Four of these hold a control box of about 5 kg out in front of a walker's cross housing, so that moving arms can pass between the two. Each spans 153.5 mm from the housing's back plate to the box's rear face. It is held at each end by an M6 screw on its axis: one reaches 10 mm into it, the other 10.4 mm. The four stand 80 mm apart sideways and 70 mm apart in height. A belt round the user's trunk pulls the box away from the housing with 200 N, 27 mm below the lower pair. The housing's cover has two upright slots, 18 mm wide, each for two of them. Yearly need: 200.

The loads are small. The belt pulls each lower post with 200 × 97 / 70 / 2 = 139 N. The box's weight, about 0.2 m out, makes 10 N m, which the two rows share as roughly 70 N of push or pull a post. Length and square ends matter more than strength.

I take 16 mm round bar in 6061, sawn, then faced to 153.5 mm. That leaves 1 mm on each side in the cover's slot and 5 mm of metal round an M6 thread. Both ends are tapped 14 mm deep, so neither screw bottoms before it clamps. A 0.4 mm chamfer takes the burr off each end. The two ends are alike, so a post cannot be fitted the wrong way round.

CAD program (FreeCAD, mm):

```python
"""Box post."""

import FreeCAD as App
import Part
from FreeCAD import Vector

Z = Vector(0, 0, 1)
PITCH = {3: 0.5, 4: 0.7, 5: 0.8, 6: 1, 8: 1.25, 10: 1.5, 12: 1.75, 16: 1.5}  # M16 is the fine thread
LEAD_IN = 0.4
BACK_Y = -380
BACK_T = 10
BOX_AT = Vector(0, -648, 1186)
BOX_D = 100
POST_D = 16
POST_PAD_T = 4.5

POST_L = BACK_Y - BACK_T - BOX_AT.y - BOX_D - POST_PAD_T


def drill(shape, spot, way, d, depth):
    return shape.cut(Part.makeCylinder(d / 2, depth, spot, way))


def tap(shape, spot, way, size, depth):
    """A blind thread, drilled three pitches deeper."""
    shape = drill(shape, spot, way, size, depth)
    return drill(shape, spot, way, size - PITCH[size], depth + 3 * PITCH[size])


post = Part.makeCylinder(POST_D / 2, POST_L)
post = post.makeChamfer(LEAD_IN, [e for e in post.Edges if isinstance(e.Curve, Part.Circle)])
post = tap(post, Vector(0, 0, 0), Z, 6, 14)
post = tap(post, Vector(0, 0, POST_L), Vector(0, 0, -1), 6, 14)

result = post
Part.show(result)
```
